An emergency weight hangs under a submarine from two hooks. A crosshead, moved by a ram, holds the hooks shut and pushes them open. Design the link that joins crosshead and hook; each hook has one on either side.

- Pins: 6 mm stainless dowels, 30 mm apart, 24 mm long, pressed into a 9.5 mm hook and a 9.5 mm crosshead.
- Everything works in a 25.4 mm slot between two plates.
- The other hook's links stand 22 mm away, centre to centre.
- Holding: about 100 N of pull per link.
- Opening: up to 750 N of push per link, if one hook sticks and the ram stalls at 1,500 N.
- Years in sea water, moved rarely; it must never seize.
- Four a year.

Corrosion and free movement matter more here than strength. The link is laser-cut from 6.35 mm plate of 316, the same family as its pins, so there is no galvanic couple to eat the joint.

Two eyes are reamed to 6.1 mm, 30 mm apart, which leaves 0.1 mm of play on the dowels. The ends are round and the link is 14 mm wide, so the two pairs keep 8 mm between them.

Hook and two links add up to 22.2 mm, which fits both the 24 mm dowels and the 25.4 mm slot with side play left over. A stalled ram's 750 N presses on an eye with 750 / (6 × 6.35) = 20 MPa, so the thickness comes from a steady bearing on the pin.

The part in build123d (millimetres):

```python
"""Latch link."""

from collections import namedtuple
from functools import cache
from build123d import *

T6 = 6.35
LATCH_LINK = 30
DOWN = (0, 0, -1)


def frame(at, z=(0, 0, 1), x=None):
    return Plane(origin=at, z_dir=z, x_dir=x).location


SINK_DROP = 0.3  # countersunk heads lie so far under the face
Bore = namedtuple("Bore", "at along d depth pitch blind sink counter reamed", defaults=(0, False, 0, None, False))


def hole(at, d, depth, along=DOWN, **more):
    return Bore(Vector(at), Vector(along).normalized(), d, depth, **more)


def drill_depth(h):
    return h.depth + 3 * h.pitch * h.blind


def drill(holes, lead=3):
    for h in holes:
        wide = h.counter[0] if h.counter else h.sink or h.d
        outline = [(0, lead), (wide / 2, lead)]
        if h.counter:
            outline += [(wide / 2, -h.counter[1]), (h.d / 2, -h.counter[1])]
        elif h.sink:
            outline += [(wide / 2, -SINK_DROP), (h.d / 2, (h.d - wide) / 2 - SINK_DROP)]
        outline += [(h.d / 2, -h.depth)]
        if h.blind:
            outline += [((h.d - h.pitch) / 2, -h.depth), ((h.d - h.pitch) / 2, -drill_depth(h))]
        with BuildSketch(Plane(frame(h.at, -h.along) * Rot(90, 0, 0)), mode=Mode.PRIVATE) as half:
            Polygon(*(outline + [(0, -drill_depth(h))])[::-1], align=None)
        revolve(half.sketch, Axis(h.at, h.along), mode=Mode.SUBTRACT)


def plate(outline, thickness, holes=()):
    with BuildPart() as part:
        extrude(outline, thickness, dir=(0, 0, 1))
        drill(holes)
    return part.part


LATCH_LINK_HOLES = [hole((0, y, T6), 6.1, T6, reamed=True) for y in (0, LATCH_LINK)]


@cache
def make_latch_link():
    with BuildSketch() as outline:
        SlotCenterPoint((0, LATCH_LINK / 2), (0, 0), 14)
    return plate(outline.sketch, T6, LATCH_LINK_HOLES)


result = make_latch_link()
```
